- Runs on a fixed rib and keeps a valve's sliding gate off its seats while it moves. Two per valve, 6,000 a year.
- Rib: cast iron, unmachined, 10 mm thick before its thin coating, standing 14 mm out from the chamber's wall. It needs about 1.5 mm of play on each flank and 2 at the tip.
- Gate: a wing with a rubber-lined channel facing the rib. The channel may be 22 mm wide and reach 12 mm past the rib's tip. It is 100 mm long at its back, and its lower end slopes in at 42° toward the wall.
- Load: 18.3 kN sideways on one flank, just as the gate leaves its seat. It is centred at least 16 mm below the middle of the channel's back.
- The shoe must not slide along the channel, and it is fitted without tools for adjustment.
- Always in water, 0 to 80 °C, never greased.

A rough rib and no grease call for a slippery, replaceable runner. The shoe is moulded in PEEK with 30% carbon fibre, which slides well and is strong enough for the lower end; acetal slides well too but is too weak there, as worked out below. Injection moulding suits a small U-section with an even 2 mm wall.

The inside is 13 mm wide, giving the rib its 1.5 mm on each flank. The lips reach 11 mm past the rib's tip and stop 3 mm short of the chamber wall. The shoe is 98 mm long at the back. With about 710 mm² of flank in contact, 18.3 kN gives a mean of 26 MPa. The lower end is loaded more heavily, an estimated 75 MPa. Acetal yields at about 65 MPa at room temperature and at roughly half that at 80 °C, so it would be crushed there at full load. The filled PEEK bears over 100 MPa at 80 °C, at least a third more than the estimate. It still needs a wear test in water at 80 °C, against a coated rib, because carbon fibres can scour the coating.

Both ends are cut back at 42°, so the shoe clears the sloping floor and fits either way up. Two hollow pegs on the back, 10 mm across and 5 long, enter the channel's lining and stop the shoe from sliding. The flanks draft toward the opening, along the mould's pull.

CAD program (CadQuery, mm):

```python
"""Guide shoe: origin in the middle of its back, open toward +y, z up.

GUIDE_Y (the rib's tip) and SHOE_LIP_Y are measured from the middle of the valve.
"""

import math
import cadquery as cq

RUN_OUT = 42  # angle at which the chamber's sides leave the floor of the bore
GUIDE_T, GUIDE_Y = 10, 76  # guide ribs
WING_T = 48
SHOE_T = 2  # even wall, moulded in PEEK with 30% carbon fibre
SHOE_L = 98
SHOE_LIP_Y = 87
FLANK_PLAY, TIP_PLAY = 1.5, 2  # on the ribs, which stay as cast
PEG_D, PEG_L, PEG_PITCH = 10, 5, 48  # two pegs keep the shoe from sliding along its channel
SHOE_Y = GUIDE_Y - TIP_PLAY - SHOE_T


def channel(grow):
    """A guide shoe's outside with its pegs, grown by so much and drawn on past its ends and lips."""
    half = GUIDE_T / 2 + FLANK_PLAY + SHOE_T + grow
    foot = half - 0.05
    top = foot + 40 * math.tan(math.radians(0.6))
    bar = (
        cq.Workplane("XY", origin=(0, 0, -SHOE_L / 2 - 10))
        .polyline([(-foot, -grow), (foot, -grow), (top, 40 - grow), (-top, 40 - grow)])
        .close()
        .extrude(SHOE_L + 20)
        .edges("|Z and <Y")
        .fillet(3 + grow)
    )
    pegs = (
        cq.Workplane("ZX", origin=(0, -PEG_L - grow, 0))
        .rarray(PEG_PITCH, 1, 2, 1)
        .circle(PEG_D / 2 + grow)
        .extrude(2 * PEG_L, taper=-1)
    )
    return bar.union(pegs)


def shoe_outline():
    """Seen along the bore, its ends follow the floor of the chamber."""
    lip, end, slope = SHOE_LIP_Y - SHOE_Y, SHOE_L / 2, math.tan(math.radians(RUN_OUT))
    return (
        cq.Workplane("YZ")
        .polyline([
            (-10, -end - 10 * slope),
            (lip, lip * slope - end),
            (lip, end - lip * slope),
            (-10, end + 10 * slope),
        ])
        .close()
        .extrude(WING_T, both=True)
    )


result = channel(0).cut(channel(-SHOE_T)).intersect(shoe_outline())
```
